We need the end piece that closes one end of a 25-wafer carrier and serves as its handle. Take x from the centre plane, z up from the bench; everything is symmetrical.

Slotted bars, 13 × 30 mm in section, butt against its inner face. Their M2 threads are at x/z 98.1/197.5, 98.1/152.5, 98.1/142.5, 98.1/99.5, 98.1/89.5, 71.4/47.7 and 64.3/40.6. The last two belong to a bar lying at 45°. A rod has M2 at 101.6/72.9; a foot rod has M1.6 at 59/2.5. The top bars' caps overhang this piece by 3 mm and must rest on it at z 209.5, from x 91.6 outward.

The carrier stands on this piece at z 0. A hand also lifts 33 N by it, square to its plane, when cool. The nearest wafer is 16 mm behind its inner face. It sees 550 °C, water and isopropanol. Make 300 a year.

The caps' 3 mm overhang sets the thickness, so this is one flat 316L plate, laser cut, with its holes drilled and countersunk. The steel bears the bake and the baths.

The outline follows the threads. Uprights 13 mm wide back the side bars, 13 mm slopes back the 45° bars, and a tie at z 20 to 33 joins the two sides. The uprights stop at z 209.5 to carry the caps.

The legs are 5 mm wide. An M1.6 countersink of 3.2 mm leaves 0.9 mm a side there. All other holes take M2 heads in 4.7 mm countersinks, so no head stands out.

A flat bar 12.7 mm wide crosses between the uprights as the grip. Lifting bends it across its thin side, between screws 196 mm apart: 33 × 196 / 4 = 1,617 N·mm over 19 mm³ gives 85 MPa, which cold 316L carries with a factor of two. Inside corners are rounded, 3 mm at the bar. As the laser leaves them, the bar's long edges can cut a glove or a finger. So they are deburred, and a cutter rounds them 0.4 mm on both faces. The rounding runs on round the corners, up the uprights' inner edges and all round the opening below the bar, so the hand meets no sharp end of it. The slotted bars still butt on 12.6 of their 13 mm.

CAD program (CadQuery, mm):

```python
"""H-bar frame. The H-shaped end piece and grip. Built flat, with its outer face on top at z = 0.

Heights above the bench, z in the brief and in the names below, run along the program's y."""

from math import cos, radians, sin
import cadquery as cq

WAFER_Z = 112
FLOOR_X = 101.6
SLOT_DEPTH = 10
HEIGHT = 215.5
CLEAR_D = 2.4
SINK_D = 4.7
TOE_CLEAR_D = 1.8
TOE_SINK_D = 3.2
FLANGE_T = 6
FRAME_T = 3
COMB_W = 30
COMB_T = 13
COMB_SCREWS, TOP_COMB_SCREWS = (-5, 5), (-3,)  # from the middle of each slotted bar's 30 mm side
TIP_X = FLOOR_X - SLOT_DEPTH
BACK_X = TIP_X + COMB_T
TOP_Z, COMB_STEP = HEIGHT - COMB_W / 2, 53
SLOPE, SLOPE_R = 45, 89.5
BAR_Z, BAR_W = 132.5, 12.7  # the flat bar between the uprights, a grip for the hand
GRIP_R = 0.4  # rounds the bar's long edges on both faces, so that they don't cut the hand
TIE_Z0, TIE_Z1 = 20, 33
LEG_X, LEG_W = 59, 5
CORNER_R, LEG_ROOT_R, TOE_R = 3, 5, 2
UPRIGHT_Z = HEIGHT - FLANGE_T
ROD_INSET = 3


def slope_x(radius, z):
    """Half width at height z of the sloping edge that passes the wafers' axis at this radius."""
    return (radius - (WAFER_Z - z) * sin(radians(SLOPE))) / cos(radians(SLOPE))


def slope_z(radius, x):
    """Height of that edge at half width x."""
    return WAFER_Z - (radius - x * cos(radians(SLOPE))) / sin(radians(SLOPE))


def support_point(radius, along):
    """Place in the frame of a point at this radius from the wafers' axis and this far along the slope."""
    a = radians(SLOPE)
    return (radius * cos(a) + along * sin(a), WAFER_Z - radius * sin(a) + along * cos(a))


def both_sides(points):
    return points + [(-x, z) for x, z in points]


KNEE_X = BACK_X - ROD_INSET
FRAME_HOLES = both_sides(
    [(TIP_X + COMB_T / 2, TOP_Z + z) for z in TOP_COMB_SCREWS]
    + [(TIP_X + COMB_T / 2, TOP_Z - n * COMB_STEP + z) for n in (1, 2) for z in COMB_SCREWS]
    + [support_point(SLOPE_R + COMB_T / 2, z) for z in COMB_SCREWS]
    + [(KNEE_X, slope_z(SLOPE_R + COMB_T - ROD_INSET, KNEE_X))])
TOE_HOLES = both_sides([(LEG_X, LEG_W / 2)])


def frame_plate():
    """The plate without its grip bar and holes: uprights, slopes, tie and legs."""
    outer_r, leg_in, leg_out = SLOPE_R + COMB_T, LEG_X - LEG_W / 2, LEG_X + LEG_W / 2
    corners = [  # x, z, radius
        (leg_in, TIE_Z0, LEG_ROOT_R), (leg_in, 0, TOE_R), (leg_out, 0, TOE_R),
        (leg_out, slope_z(outer_r, leg_out), CORNER_R), (BACK_X, slope_z(outer_r, BACK_X), CORNER_R),
        (BACK_X, UPRIGHT_Z, 0), (TIP_X, UPRIGHT_Z, 0),
        (TIP_X, slope_z(SLOPE_R, TIP_X), CORNER_R), (slope_x(SLOPE_R, TIE_Z1), TIE_Z1, CORNER_R)]
    corners += [(-x, z, radius) for x, z, radius in reversed(corners)]
    plate = cq.Workplane("XY").polyline([(x, z) for x, z, _ in corners]).close().extrude(-FRAME_T)
    for x, z, radius in corners:
        if radius:
            corner = cq.selectors.NearestToPointSelector((x, z, -FRAME_T / 2))
            plate = plate.edges("|Z").edges(corner).fillet(radius)
    return plate


bar = cq.Workplane("XY").center(0, BAR_Z).rect(2 * BACK_X, BAR_W).extrude(-FRAME_T)

frame = (
    frame_plate()
    .union(bar)
    .edges("|Z")
    .filter(lambda e: abs(e.Center().y - BAR_Z) < BAR_W)
    .fillet(CORNER_R)
    .edges("|X")
    .filter(lambda e: abs(e.Center().y - BAR_Z) < BAR_W)
    .fillet(GRIP_R)  # runs on round the corners, along the edges that meet them smoothly
)
frame = (
    frame.faces(">Z").workplane(origin=(0, 0, 0))
    .pushPoints(FRAME_HOLES)
    .cskHole(CLEAR_D, SINK_D, 90)
)
frame = (
    frame.faces(">Z").workplane(origin=(0, 0, 0))
    .pushPoints(TOE_HOLES)
    .cskHole(TOE_CLEAR_D, TOE_SINK_D, 90)
)

result = frame
```
